- Backbone of a belt-driven linear axis: carries the guide and both belt runs, and joins two end blocks 700 mm apart. Other lengths follow to order.
- Datum: pulley-axis height, z up, x from the centre plane. Width 42 mm; bed at z −23; moving plate above z 18.5.
- Belt, 10 mm wide: runs at z 13.75 to 16.1 and −13.75 to −16.1.
- Rail, 9 x 695 mm, centred lengthwise: underside at z −6; 35 M3 screws at 20 mm pitch, driven from above, reaching 5 mm below it.
- Carriage on the rail: 20 mm wide from z −4, 25 mm at z 1.5 to 7.5, 20.5 mm over screw heads up to z 10.5, 14 mm up to z 14.9, then a 10 mm bar out of the top.
- End blocks: M4 screws at x ±16, z ±13, reaching up to 10 mm in; 3 mm pins at x ±14.6, z −3, pressed 5 mm in.
- Square nuts anywhere along it: M4 below, M3 on both sides.
- End impact: 1.2 kN per ball block, up or down.
- 400 a year.

A constant section in several lengths suits an extrusion, sawn to order. 6063-T6 extrudes well into thin walls; the beam is clear anodised.

The section is 42 x 40 mm. A 12 mm top slot passes the 10 mm bar and gives access for milling the 9.1 mm rail seat. The guide room is 24 mm wide and opens to 37 mm between z 0 and 9, where the carriage is widest. A tunnel below takes the return belt.

The floor between them is only 3 mm thick, so a 12 mm wide spine hangs under the rail and gives each M3 screw a 6 mm threaded depth. The M4 ports open through 1.8 mm slits, so they need no separate cores in the die. They are tapped 12 mm deep.

T-slots fit the square nuts. Milled windows 20 mm from one end let nuts in after the end blocks are fitted.

CAD program (CadQuery, mm):

```python
"""Beam."""

import cadquery as cq

TAP_DRILL = {3: 2.5, 4: 3.3, 5: 4.2}
LEAD_IN = 0.3
CORNER = 1
DOWEL_PRESS = 2.98
BEAM_L, BEAM_W = 700, 42  # cut to the stroke plus 100 for carriage, overtravel and buffers
BEAM_TOP, BEAM_BOTTOM = 17, -23
BEAM_R, SLOT_W = 4, 12
SENSOR_SLOT_Z, SENSOR_SLOT = -6, (3.4, 1.5, 5.8, 2.2)  # mouth, lip, width, depth: for DIN 562 M3 nuts
CLAMP_GROOVE_Z, CLAMP_GROOVE = -14.5, (3, 1.5)
BASE_SLOT_X, BASE_SLOT = 8.5, (4.4, 1.5, 7.4, 2.5)  # for DIN 562 M4 nuts
WINDOW_Y, WINDOW_DEPTH = BEAM_L / 2 - 20, 2.5  # the nuts go in through a window in each slot's lips
BASE_WINDOW, SENSOR_WINDOW = (7.6, 12, 2.2), (20, 6)  # width, length, corner; diameter and width of a keyseat cut
WALL, LIP, FLOOR, GUIDE_ROOM_W, BAY_Z = 2.5, 1.5, -5.5, 24, (0, 9)
TUNNEL_W, TUNNEL_Z, SPINE_W, SPINE_Z, DIE_R = 24, (-17.5, -8.5), 12, -12, 0.5
PORT_X, PORT_Z, PORT_SLIT, PORT_THREAD = 16, 13, 1.8, 12  # screw ports
DOWEL_X, DOWEL_Z, BEAM_DOWEL_DEPTH = 14.6, -3, 6
RAIL_PITCH = 20
RAIL_SCREWS = 35
RAIL_SEAT, RAIL_SEAT_W = -6, 9.1


def corners(a, b):
    """The four corners of a centred a x b pattern, in order round it."""
    return [(-a / 2, -b / 2), (a / 2, -b / 2), (a / 2, b / 2), (-a / 2, b / 2)]


PORTS = corners(2 * PORT_X, 2 * PORT_Z)
BEAM_DOWELS = [(-DOWEL_X, DOWEL_Z), (DOWEL_X, DOWEL_Z)]
RAIL_HOLES = [(k - (RAIL_SCREWS - 1) / 2) * RAIL_PITCH for k in range(RAIL_SCREWS)]


def bar(width, z0, z1, x=0):
    """A full-length bar from z0 to z1, centred on x."""
    return (
        cq.Workplane("XY", origin=(x, 0, z0))
        .box(width, BEAM_L, z1 - z0, centered=(True, True, False))
    )


def beam_extrusion():
    """The extrusion: guide room under the belt slot, return tunnel, screw ports and T-slots."""
    body = (
        bar(BEAM_W, BEAM_BOTTOM, BEAM_TOP)
        .edges("|Y and >Z").fillet(BEAM_R)
        .edges("|Y and <Z").fillet(CORNER)
    )
    smooth = [e.Center() for e in body.edges("|Y").vals()]
    for width, (z0, z1) in ((SLOT_W, (FLOOR, BEAM_TOP)), (GUIDE_ROOM_W, (FLOOR, BEAM_TOP - LIP)),
                            (BEAM_W - 2 * WALL, BAY_Z), (TUNNEL_W, TUNNEL_Z)):
        body = body.cut(bar(width, z0, z1))
    body = body.union(bar(SPINE_W, SPINE_Z, FLOOR))

    for side in (-1, 1):
        mouth, lip, width, depth = BASE_SLOT
        x, z = side * BASE_SLOT_X, BEAM_BOTTOM + lip
        body = body.cut(bar(mouth, BEAM_BOTTOM, z, x)).cut(bar(width, z, z + depth, x))

        mouth, lip, width, depth = SENSOR_SLOT
        x, z = side * BEAM_W / 2, SENSOR_SLOT_Z
        body = body.cut(bar(2 * lip, z - mouth / 2, z + mouth / 2, x))
        body = body.cut(bar(depth, z - width / 2, z + width / 2, x - side * (lip + depth / 2)))

        width, depth = CLAMP_GROOVE
        body = body.cut(bar(2 * depth, CLAMP_GROOVE_Z - width / 2, CLAMP_GROOVE_Z + width / 2, x))
    body = body.edges("|Y").filter(lambda e: e.Center() not in smooth).fillet(DIE_R)

    body = body.cut(
        cq.Workplane("XZ").pushPoints(PORTS).circle(TAP_DRILL[4] / 2).extrude(BEAM_L / 2, both=True)
    )
    for side in (-1, 1):  # the upper ports open downward, the lower ones into the tunnel
        body = body.cut(bar(PORT_SLIT, PORT_Z - 2 * WALL, PORT_Z, side * PORT_X))
        body = body.cut(
            bar(2 * WALL, -PORT_Z - PORT_SLIT / 2, -PORT_Z + PORT_SLIT / 2, side * (PORT_X - WALL))
        )
    return body


beam = beam_extrusion().cut(bar(RAIL_SEAT_W, RAIL_SEAT, FLOOR))  # milled rail seat
beam = (
    beam.copyWorkplane(cq.Workplane("XY", origin=(0, 0, RAIL_SEAT)))
    .pushPoints([(0, y) for y in RAIL_HOLES])
    .hole(3, RAIL_SEAT - SPINE_Z)
)
for end in (-1, 1):
    end_face = cq.Plane(origin=(0, end * BEAM_L / 2, 0), xDir=(-end, 0, 0), normal=(0, end, 0))
    beam = (
        beam.copyWorkplane(cq.Workplane(end_face))
        .pushPoints(PORTS)
        .hole(4, PORT_THREAD)
        .pushPoints(BEAM_DOWELS)
        .cskHole(DOWEL_PRESS, DOWEL_PRESS + 2 * LEAD_IN, 90, BEAM_DOWEL_DEPTH)
    )

# windows for the mounting nuts
window_w, window_l, window_r = BASE_WINDOW
beam = beam.cut(
    cq.Workplane("XY", origin=(0, WINDOW_Y, BEAM_BOTTOM))
    .pushPoints([(-BASE_SLOT_X, 0), (BASE_SLOT_X, 0)])
    .rect(window_w, window_l)
    .extrude(WINDOW_DEPTH)
    .edges("|Z")
    .fillet(window_r)
)

# windows for the sensor nuts
radius, height = SENSOR_WINDOW[0] / 2, SENSOR_WINDOW[1]
beam = beam.cut(
    cq.Workplane("XY", origin=(0, WINDOW_Y, SENSOR_SLOT_Z))
    .pushPoints([(side * (BEAM_W / 2 - WINDOW_DEPTH + radius), 0) for side in (-1, 1)])
    .circle(radius)
    .extrude(height / 2, both=True)
)

result = beam
```
